- Sits on the inner face of a balance's sliding glass door. It clamps the outside handle through the glass, and is what meets the stop when the door is fully open.
- Glass: 3 mm thick, two 6.2 mm holes 28 mm apart, their centres 9.5 mm from the door's front edge.
- Handle: 40 mm long, its front 3.5 mm behind that edge. Its bosses fill the holes and end 0.2 mm below the inner face. They take 2.2 mm tapping screws with 4.2 mm heads, driven from the plate's side.
- Stops: fixed faces square to the travel, beginning 0.7 mm from the glass. On the side doors the stop is a block that covers only the last 2.5 mm of the handle's length.
- The further the plate reaches back from the door's front edge, the less the door opens.
- Load: the user's push of 3 N.
- Wiped with 70% ethanol.
- Three in each balance, 24,000 a year.

Two jobs fix the proportions: covering the holes and catching the stop. The plate is a flat PC-ABS moulding, 40 x 10 x 2.5 mm. Ethanol is to be tested on it.

Its width is kept small, because each millimetre towards the rear costs a millimetre of opening. At 10 mm it still covers the glass all round the 6.2 mm holes, by 0.9 mm at the rear edge. Below 9.1 mm the holes would stand open at that edge.

The thickness comes from the stops. They begin 0.7 mm from the glass, so 2.5 mm of plate gives 1.8 mm of overlap; a 1 mm plate would catch by only 0.3 mm. On a side door the plate's 1 mm corner radius takes part of the 2.5 mm, so the flat contact is about 1.8 x 1.5 mm, and 3 N on it makes 1.1 MPa.

The length matches the handle, so its end reaches the side door's stop block. Two plain 2.4 mm holes let the screws pass and pull the plate against the glass.

CAD program (FreeCAD, mm):

```python
"""Handle plate. Clamps the glass from behind, and stops the opened door.

y = 0 is the handle's front, 3.5 mm behind the door's front edge, and y runs to the rear; z = 0 is the glass's outer face.
"""

import FreeCAD as App
import Part
from FreeCAD import Vector

wall = 2.5
glass = 3
handle_l = 40
handle_w = 10
handle_pegs = (14, 6)

pegs = [(s * handle_pegs[0], handle_pegs[1]) for s in (-1, 1)]

bottom = -glass - wall
plate = Part.makeBox(handle_l, handle_w, wall, Vector(-handle_l / 2, 0, bottom))
corners = [e for e in plate.Edges if e.BoundBox.ZLength > wall / 2]
plate = plate.makeFillet(1, corners)

for x, y in pegs:
    plate = plate.cut(Part.makeCylinder(1.2, wall + 2, Vector(x, y, bottom - 1)))

result = plate
Part.show(result)
```
